- Gives a small robot car its grip on smooth indoor floors.
- Datum: wheel mid-plane and axis.
- The rim is rigid: a bed of radius 23.8 and width 21.8 between two flanges of radius 25.7, 25 wide over all. The tyre must go on without tools or glue.
- The axle stands 32.5 above the floor.
- The car's deck edge is 15 inboard of the mid-plane and must not be touched.
- Wheel load about 3 N with 0.3 kg on the deck, about 2 N with the car empty; driving force up to 2.5 N, when the motor is about to stall.
- 20,000 a year.

To pass 2.5 N with 3 N on the wheel, the tyre needs a friction of 0.83. Natural rubber can give that on a clean, dry floor, and it stretches enough to be fitted by hand. With the car empty, 2 N on the wheel would call for 1.25, which rubber can't be relied on to give: at 0.83 the wheel slips at 1.7 N, before the motor stalls. The two wheels then still push with 3.3 N, about 0.7 of the empty car's weight of 4.6 N, which is ample indoors.

The beads have a free radius of 23.3. They stretch by about 10% to pass the flanges, then stay stretched by 2% in the bed, which holds them without glue. Their outer faces span the 21.8 between the flanges.

A solid ring would be heavy and stiff, so the tyre is a hollow shell, open toward the rim. The crown is 2.4 thick under the grooves and the sidewalls about 1.8, down to 1.1 where they turn in over the flanges' edges. The opening is narrower than the hollow, and the soft rubber is stretched off the mould's core.

Outside it measures 65 x 26 and clears the deck by 2 mm. Twenty pitches of four blocks, 0.9 deep, form the tread; the inner two make a chevron.

CAD program (CadQuery, mm):

```python
"""Tyre. A hollow shell whose two beads are stretched into the rim's bed."""

import cadquery as cq

SIDES = (1, -1)  # of the mid-plane, along z
TYRE_R, TYRE_W, SIDEWALL_R, TREAD_DEPTH = 32.5, 26, 28.8, 0.9
TYRE_WALL, BEAD_STRETCH = 2.4, 0.5
TREAD_PITCHES, BLOCK_L, BLOCK_SKEW = 20, 8, 4.5
CHEVRON_Z, SHOULDER_Z = (0.6, 5.6), (7, 12.3)
RIM_R, RIM_W, FLANGE_T, BED_R, BARREL_R = 25.7, 25, 1.6, 23.8, 22.3


def tyre_section(inset):
    """The crown, sunk by inset, with its round shoulders, down to the rim's flanges."""
    crown, side, shoulder = TYRE_R - inset, TYRE_W / 2, CHEVRON_Z[1] + 0.4
    return (
        cq.Workplane("XZ")
        .moveTo(crown, 0)
        .lineTo(crown, shoulder)
        .tangentArcPoint((SIDEWALL_R, side), relative=False)
        .lineTo(RIM_R + 0.05, RIM_W / 2)
        .lineTo(RIM_R + 0.05, 0)
        .mirrorX()
    )


bead, inside = RIM_W / 2 - FLANGE_T, TYRE_R - TREAD_DEPTH - TYRE_WALL

blocks = cq.Workplane("YZ").workplane(offset=RIM_R + 2)
for s in SIDES:
    for (z0, z1), lead, skew in ((CHEVRON_Z, -BLOCK_SKEW / 2, BLOCK_SKEW), (SHOULDER_Z, 0, 0)):
        outline = [
            (lead - BLOCK_L / 2, s * z0),
            (lead + BLOCK_L / 2, s * z0),
            (lead + skew + BLOCK_L / 2, s * z1),
            (lead + skew - BLOCK_L / 2, s * z1),
        ]
        blocks = blocks.polyline(outline).close()
blocks = blocks.extrude(TYRE_R - RIM_R).intersect(
    tyre_section(0).revolve(60, (0, 0, 0), (0, 1, 0)).rotate((0, 0, 0), (0, 0, 1), -30)
)
tread = (
    cq.Workplane("XY")
    .polarArray(0, 0, 360, TREAD_PITCHES)
    .eachpoint(lambda loc: blocks.val().moved(loc))
)

beads = (
    cq.Workplane("XZ")
    .moveTo(BED_R - BEAD_STRETCH, 0)
    .rect(3, 2 * bead, centered=(False, True))
    .revolve(360, (0, 0, 0), (0, 1, 0))
)

half = [
    (BARREL_R, bead - TYRE_WALL),
    (RIM_R, bead - TYRE_WALL),
    (RIM_R + 1.3, bead),
    (inside - 1.5, bead),
    (inside, bead - 4),
]
hollow = (
    cq.Workplane("XZ")
    .polyline([(r, -z) for r, z in half] + half[::-1])
    .close()
    .revolve(360, (0, 0, 0), (0, 1, 0))
)

tyre = (
    tyre_section(TREAD_DEPTH)
    .revolve(360, (0, 0, 0), (0, 1, 0))
    .union(beads)
    .union(tread)
    .cut(hollow)
)

result = tyre
```
